Upper housing of a drone's arm-end drive. It joins motor to arm tube and roofs the controller. Origin: motor axis (z, up) meets tube axis (y).
- Motor: foot face at z 11; pilot 22.96 mm, 2 mm long; four M4 screws from below on a 30 mm circle at 45 degrees, on 8.6 mm sealing washers.
- Tube: 29.9 to 30.1 mm, end at y 45; 3.2 mm rivet at y 62.3.
- Clamp jaw below, y 65 to 88, top at z -0.5; M3 threads at x ±20, y 73.5 and 82.5.
- Lower housing: rim at z -1 under a gasket; 5 mm spigots to z 1, with M3 screws, at (±14.3, -33) and (±14, 38.5). Outline: 35.3 mm radius, nose to 44.7.
- Lead grommet: window 11 x 13 mm at x -24, plate from z 7 to 9.5.
- Open motor coils reach down to z 12; the rotor, 69.4 mm across, turns above z 13.7.
- Load: 116 N up, 3.4 N m about z.
- Hosed down; 30,000 a year.

Thrust loads the tube joint with 116 N x 88 mm = 10.2 N m, and one part must also seal a room and locate a motor. At 30,000 a year that suits a die casting in A380, with 3 mm side walls at the seam and 2 degrees of outside draft.

Only working faces are cut: the seam, the motor's seat with its 23 mm pilot, the spot faces under the sealing washers, the socket, and the seats of spigots and rivet. The socket is bored 30.2 mm so that a 30.1 mm tube slides in. Its centre lies 0.1 mm low, so that a 30 mm tube beds at the crown when the jaw presses it up.

Nine cross ribs at 4.5 mm pitch stiffen the collar. The clamp ears are 3.6 mm thick, with 0.8 mm radii at their roots, also at the two corners where the ears at y 73.5 meet the wider flange at x ±20.8: left sharp, these would gather stress in the ear and heat in the die. A tray under the coils has a side slot to drain water. The threads for the lower housing are blind, so they open no path into the controller's room. The lead window is cast, and its 2.5 mm deep sides would drag on the die if they were straight. They have 3 degrees of draft, or 0.13 mm a side, with 11 x 13 mm kept at the wide end, under the plate, so that the grommet is nowhere looser than in a straight window.

CAD program (build123d, mm):

```python
"""Mount. Here the tube's axis lies at z 17, so every z is 17 mm more than in the brief."""

from functools import cache
from math import cos, radians, sin, sqrt, tan
from build123d import *

LOW = (Align.CENTER, Align.CENTER, Align.MIN)
HIGH = (Align.CENTER, Align.CENTER, Align.MAX)
SIDES = (-1, 1)
M3_CLEAR, M4_CLEAR = 3.4, 4.5
LEAD_IN, CAST_STOCK = 0.3, 0.3
TUBE_D = 30
AXIS_Z = 17
SOCKET_Y, MOUTH_Y = 45, 88
SOCKET_D = 30.2
SOCKET_LEAD_IN = 0.8
SOCKET_DROP = (SOCKET_D - TUBE_D) / 2  # each half of the clamp beds on the tube at its crown
COLLAR_R, BEAD_H, BEAD_W = 17, 0.5, 1.7
RIB_PITCH, RIB_T, RIB_COUNT, RIB_HALF, RIB_TOP, SPINE_HALF = 4.5, 1.7, 9, 18.3, 29.2, 13.8
LAST_RIB_Y = MOUTH_Y - 1
EAR_X = 20
EAR_D = 6.8
EAR_TOP = 20.6
FLANGE_HALF = 20.8
EARS = [(side * EAR_X, LAST_RIB_Y - k * RIB_PITCH) for side in SIDES for k in (1, 3)]
EAR_ROOT_R = 0.8
CLAMP_Y = 65  # the lower jaw is a piece of its own
RIVET_Y, RIVET_D, RIVET_SEAT_D, RIVET_SEAT_Z = 62.3, 3.2, 7, 33.3
BASE_R, NECK_HALF, BLEND_R = 35.3, 18.8, 45
NOSE_R, NOSE_HALF, NOSE_CORNER, NOSE_ROOT = 44.7, 20.3, 3, 4
DRAFT_OUT, DRAFT_IN = 2, 3
BULKHEAD_Y = 41.5
CASE_SCREWS = [(side * x, y) for x, y in ((14.3, -33), (14, 38.5)) for side in SIDES]
SPIGOT_D = 5
SPIGOT_TOP = 18
RIM_Z, NOSE_Z, SHOULDER_Y = 29.5, 23, 47.3
MOUNT_WALL, TRAY_R, DECK_Z, CEILING_Z = 3, 32.6, 26.5, 24
FOOT_Z, FOOT_PCD, FOOT_PAD_D, PILOT_D, PILOT_FLOOR = 28, 30, 8.5, 23, 25.7
FOOT_STOCK = 0.4
SPOT_D = 9
SPOT_Z = 24.6
WINDOW_X = -24
WINDOW_L = 11
WINDOW_W = 13
WINDOW_R = 2.5
COVER_PCD = 28
HUB_PCD = 20


def polar(r, angle):
    return r * cos(radians(angle)), r * sin(radians(angle))


def ring_of(pcd, count, first):
    return [polar(pcd / 2, first + k * 360 / count) for k in range(count)]


FOOT_SCREWS, COVER_SCREWS, HUB_SCREWS = (ring_of(pcd, 4, 45) for pcd in (FOOT_PCD, COVER_PCD, HUB_PCD))


def up(z):
    return Plane.XY.offset(z)


def down(z):
    """A sketch plane at height z that faces down and keeps y."""
    return Plane((0, 0, z), x_dir=(-1, 0, 0), z_dir=(0, 0, -1))


def across(y):
    """A sketch plane across the tube at y, facing the nose."""
    return Plane.XZ.offset(-y)


def at(points, z):
    return [(x, y, z) for x, y in points]


def lean(height, angle):
    return height * tan(radians(angle))


def turned(profile):
    """The solid of revolution of an (r, z) outline."""
    with BuildPart() as part:
        with BuildSketch(Plane.XZ):
            Polygon(*profile, align=None)
        revolve(axis=Axis.Z)
    return part.part


def plan(inset, end_y, side_inset=None, front_inset=None):
    """Outline of the housings: the motor's circle, the lamp nose, and the neck that blends into the collar."""
    r, neck = BASE_R - inset, NECK_HALF - inset
    half, front = NOSE_HALF - (side_inset or inset), NOSE_R - (front_inset or inset)
    blend = Vector(NECK_HALF + BLEND_R, sqrt((BASE_R + BLEND_R) ** 2 - (NECK_HALF + BLEND_R) ** 2))
    waist, root, corner = blend.normalized() * r, (half, -sqrt(r * r - half * half)), (half, -sqrt(front * front - half * half))
    with BuildSketch() as outline:
        with BuildLine():
            RadiusArc((0, -front), corner, -front)
            Line(corner, root)
            RadiusArc(root, waist, -r)
            RadiusArc(waist, (neck, blend.Y), BLEND_R + inset)
            Polyline((neck, blend.Y), (neck, MOUTH_Y), (0, MOUTH_Y))
            mirror(about=Plane.YZ)
        make_face()
        for (x, y), radius in ((corner, max(NOSE_CORNER - inset, 1)), (root, NOSE_ROOT)):
            fillet([v for v in outline.vertices() if abs(abs(v.X) - x) + abs(v.Y - y) < 0.01], radius)
        with Locations((0, end_y)):
            Rectangle(100, 100, align=(Align.CENTER, Align.MIN), mode=Mode.SUBTRACT)
    return outline.sketch


def drafted(sketch, plane, height, angle):
    """The sketch raised from the plane, narrowing by the draft angle."""
    with BuildPart() as part:
        with BuildSketch(plane):
            add(sketch)
        extrude(amount=height, taper=angle)
    return part.part


def barrel(radius, y0, y1, z=AXIS_Z):
    """A cylinder along the tube."""
    with BuildPart() as part:
        with BuildSketch(across(y1)):
            with Locations((0, z)):
                Circle(radius)
        extrude(amount=y1 - y0)
    return part.part


def funnel(diameter, mouth_y, z):
    """The lead-in for the tube at the mouth of a bore."""
    r, run = diameter / 2, SOCKET_LEAD_IN
    with BuildPart() as part:
        with BuildSketch(up(z)):
            Polygon((0, mouth_y - run - 1), (r - 1, mouth_y - run - 1), (r + run + 1, mouth_y + 1), (0, mouth_y + 1), align=None)
        revolve(axis=Axis((0, 0, z), (0, 1, 0)))
    return part.part


def taper_along_y(y0, y1, z0, z1, half=60):
    """A slab from y0 to y1 at height z0 that thins toward z1 by the outside draft."""
    step = lean(abs(z1 - z0), DRAFT_OUT)
    with BuildPart() as part:
        with BuildSketch(Plane.YZ):
            Polygon((y0, z0), (y1, z0), (y1 - step, z1), (y0 + step, z1), align=None)
        extrude(amount=half, both=True)
    return part.part


def clamp_flange():
    """Plan of the clamp's flange with its four round ears."""
    with BuildSketch() as flange:
        with Locations((0, (CLAMP_Y + MOUTH_Y) / 2)):
            Rectangle(2 * RIB_HALF + 0.6, MOUTH_Y - CLAMP_Y)
        with Locations((0, (CLAMP_Y + EARS[1][1]) / 2)):
            RectangleRounded(2 * FLANGE_HALF, EARS[1][1] - CLAMP_Y, 1.5)
        with Locations(*[(0, y) for _, y in EARS[:2]]):
            SlotCenterToCenter(2 * EAR_X, EAR_D)
        fillet([v for v in flange.vertices() if abs(v.X) < EAR_X - 1 and CLAMP_Y + 1 < v.Y < MOUTH_Y - 1], EAR_ROOT_R)
    return flange.sketch


def wide_ear_roots():
    """A slab inside the flange that rounds the two corners between its wide part and the ears; the rounds end 0.02 under the faces, to cross them cleanly."""
    (x, y), height, reach = EARS[3], EAR_TOP - AXIS_Z, EAR_ROOT_R - 0.02
    round_x = FLANGE_HALF + reach
    round_y = y - sqrt((EAR_D / 2 + reach) ** 2 - (round_x - x) ** 2)
    with BuildPart() as roots:
        with BuildSketch(up(AXIS_Z)):
            Polygon((-round_x, round_y), (round_x, round_y), (x, y), (-x, y), align=None)
        extrude(amount=height)
        with Locations(*at([(side * round_x, round_y) for side in SIDES], AXIS_Z)):
            Cone(EAR_ROOT_R, EAR_ROOT_R + lean(height, DRAFT_OUT), height, align=LOW, mode=Mode.SUBTRACT)
    return roots.part


def collar_rib(y, foot, top, half, shoulder=3):
    """One cross rib of the collar, from the parting at foot to its rounded shoulders at top."""
    step = lean(abs(top - foot), DRAFT_OUT)
    with BuildPart() as rib:
        with BuildSketch(across(y)) as face:
            Polygon((-half, foot), (half, foot), (half - step, top), (step - half, top), align=None)
            fillet([v for v in face.vertices() if abs(v.Y - top) < 0.01], shoulder)
        extrude(amount=RIB_T, both=True)
        add(taper_along_y(y - RIB_T / 2 - step, y + RIB_T / 2 + step, foot, top + (top - foot) * 0.01), mode=Mode.INTERSECT)
    return rib.part


@cache
def mount_skin():
    """The outside of the mount as cast."""
    edge = BASE_R - lean(RIM_Z - AXIS_Z, DRAFT_OUT)
    with BuildPart() as slope:
        with BuildSketch(Plane.XZ):
            Polygon((edge + 0.6, RIM_Z), (NOSE_R + 1, NOSE_Z - 0.8), (NOSE_R + 1, RIM_Z + 1), (edge + 0.6, RIM_Z + 1), align=None)
        revolve(axis=Axis.Z, revolution_arc=-180)
    with BuildPart() as crown:
        with BuildSketch(up(AXIS_Z)):
            with BuildLine():
                Polyline((0, BULKHEAD_Y - 3), (COLLAR_R - 5, BULKHEAD_Y - 3), (COLLAR_R, BULKHEAD_Y + 3), (COLLAR_R, MOUTH_Y - BEAD_W - 2 * BEAD_H),
                         (COLLAR_R + BEAD_H, MOUTH_Y - BEAD_W - BEAD_H), (COLLAR_R + BEAD_H, MOUTH_Y - BEAD_H), (COLLAR_R - 1, MOUTH_Y + 1), (0, MOUTH_Y + 1), close=True)
            make_face()
        revolve(axis=Axis((0, 0, AXIS_Z), (0, 1, 0)))
    with BuildPart() as skin:
        add(drafted(plan(0, SHOULDER_Y), up(AXIS_Z), RIM_Z - AXIS_Z, DRAFT_OUT))
        add(slope.part, mode=Mode.SUBTRACT)
        fillet([e for e in skin.edges() if e.bounding_box().min.Z > NOSE_Z - 1 and e.bounding_box().max.Z < RIM_Z - 3], 1)
        add(crown.part)
        with BuildSketch(up(AXIS_Z)):
            with Locations((0, SOCKET_Y)):
                Rectangle(2 * SPINE_HALF, LAST_RIB_Y - SOCKET_Y, align=(Align.CENTER, Align.MIN))
        extrude(amount=RIB_TOP - AXIS_Z, taper=DRAFT_OUT)
        add(drafted(clamp_flange(), up(AXIS_Z), EAR_TOP - AXIS_Z, DRAFT_OUT))
        add(wide_ear_roots())
        for k in range(RIB_COUNT):
            y = LAST_RIB_Y - k * RIB_PITCH
            beside_screw = any(y == ear_y for _, ear_y in EARS)
            add(collar_rib(y, AXIS_Z, RIB_TOP - 0.6 * beside_screw, RIB_HALF - 1.4 * beside_screw))
        add(taper_along_y(-60, MOUTH_Y + 0.4, AXIS_Z, 40), mode=Mode.INTERSECT)
        # Tray for the coil ends, with a drain slot on the far side
        with Locations((0, 0, DECK_Z)):
            Cone(TRAY_R - 0.4, TRAY_R + 0.4, 2 * (RIM_Z - DECK_Z), align=LOW, mode=Mode.SUBTRACT)
        with BuildSketch(Plane.YZ.offset(TRAY_R - 3)):
            Polygon((-3, DECK_Z), (3, DECK_Z), (3.5, RIM_Z + 1), (-3.5, RIM_Z + 1), align=None)
        extrude(amount=8, mode=Mode.SUBTRACT)
        # Seat of the motor's foot
        with BuildSketch(up(DECK_Z)):
            Circle(PILOT_D / 2 + 2.2)
            with Locations(*FOOT_SCREWS):
                Circle(FOOT_PAD_D / 2)
        extrude(amount=FOOT_Z + FOOT_STOCK - DECK_Z, taper=DRAFT_IN)
        with Locations((0, 0, PILOT_FLOOR + FOOT_STOCK)):
            Cone(PILOT_D / 2 - 0.7, PILOT_D / 2 - 0.4, 3, align=LOW, mode=Mode.SUBTRACT)
    return skin.part


@cache
def mount_casting():
    with BuildPart() as room:
        add(drafted(plan(MOUNT_WALL, BULKHEAD_Y), up(AXIS_Z), CEILING_Z - AXIS_Z, DRAFT_IN))
        with BuildSketch(Plane.XZ):
            Polygon((39, CEILING_Z + 0.2), (NOSE_R, NOSE_Z - 2.6), (NOSE_R, CEILING_Z + 0.2), align=None)
        revolve(axis=Axis.Z, revolution_arc=-180, mode=Mode.SUBTRACT)
        with BuildSketch(up(CEILING_Z)):
            with Locations((0, 37.8)):
                RectangleRounded(17, 5.6, 1.5)
        extrude(amount=3.3, taper=DRAFT_IN)
        for x, y in CASE_SCREWS:
            with BuildSketch(down(CEILING_Z + 0.5)):
                SlotCenterPoint((-x * 1.25, y * 1.14), (-x, y), 9)
            extrude(amount=CEILING_Z + 0.5 - AXIS_Z, taper=DRAFT_IN, mode=Mode.SUBTRACT)
    with BuildPart() as casting:
        add(mount_skin())
        add(room.part, mode=Mode.SUBTRACT)
        add(barrel(SOCKET_D / 2 - CAST_STOCK, SOCKET_Y - 1, MOUTH_Y + 2, AXIS_Z - SOCKET_DROP) & taper_along_y(SOCKET_Y - 0.55, MOUTH_Y + 5, AXIS_Z, 40), mode=Mode.SUBTRACT)
        add(funnel(SOCKET_D, MOUTH_Y, AXIS_Z - SOCKET_DROP), mode=Mode.SUBTRACT)
        with BuildSketch(up(CEILING_Z)):  # window for the phase leads
            with Locations((WINDOW_X, 0)):
                RectangleRounded(WINDOW_L, WINDOW_W, WINDOW_R)
        extrude(amount=DECK_Z - CEILING_Z, taper=DRAFT_IN, mode=Mode.SUBTRACT)
    return casting.part


CASE_THREAD_Z, CASE_DRILL_Z = 24.6, 25.6

with BuildPart() as mount:
    add(mount_casting())
    with Locations((0, 0, FOOT_Z)):
        Cylinder(FOOT_PCD / 2 + FOOT_PAD_D, 1, align=LOW, mode=Mode.SUBTRACT)
    add(turned([(0, PILOT_FLOOR), (PILOT_D / 2, PILOT_FLOOR), (PILOT_D / 2, FOOT_Z - LEAD_IN), (PILOT_D / 2 + LEAD_IN, FOOT_Z), (0, FOOT_Z)]), mode=Mode.SUBTRACT)
    add(barrel(SOCKET_D / 2, SOCKET_Y, MOUTH_Y + 2, AXIS_Z - SOCKET_DROP), mode=Mode.SUBTRACT)
    with Locations(*at(FOOT_SCREWS, SPOT_Z)):  # spot faces for the bonded seals
        Cylinder(SPOT_D / 2, 1, align=HIGH, mode=Mode.SUBTRACT)
    for points, d in ((FOOT_SCREWS, M4_CLEAR), (EARS, M3_CLEAR), ([(0, RIVET_Y)], RIVET_D + 0.1)):
        with Locations(*at(points, AXIS_Z)):
            Cylinder(d / 2, 20, align=LOW, mode=Mode.SUBTRACT)
    with Locations((0, RIVET_Y, RIVET_SEAT_Z)):
        Cylinder(RIVET_SEAT_D / 2, 2, align=LOW, mode=Mode.SUBTRACT)
    # Spigot seats and M3 threads for the lower housing
    with Locations(*at(CASE_SCREWS, AXIS_Z)):
        Cylinder(SPIGOT_D / 2 + 0.1, SPIGOT_TOP - AXIS_Z, align=LOW, mode=Mode.SUBTRACT)
        Cylinder(1.5, CASE_THREAD_Z - AXIS_Z, align=LOW, mode=Mode.SUBTRACT)
        Cylinder(1.25, CASE_DRILL_Z - AXIS_Z, align=LOW, mode=Mode.SUBTRACT)

result = mount.part
```
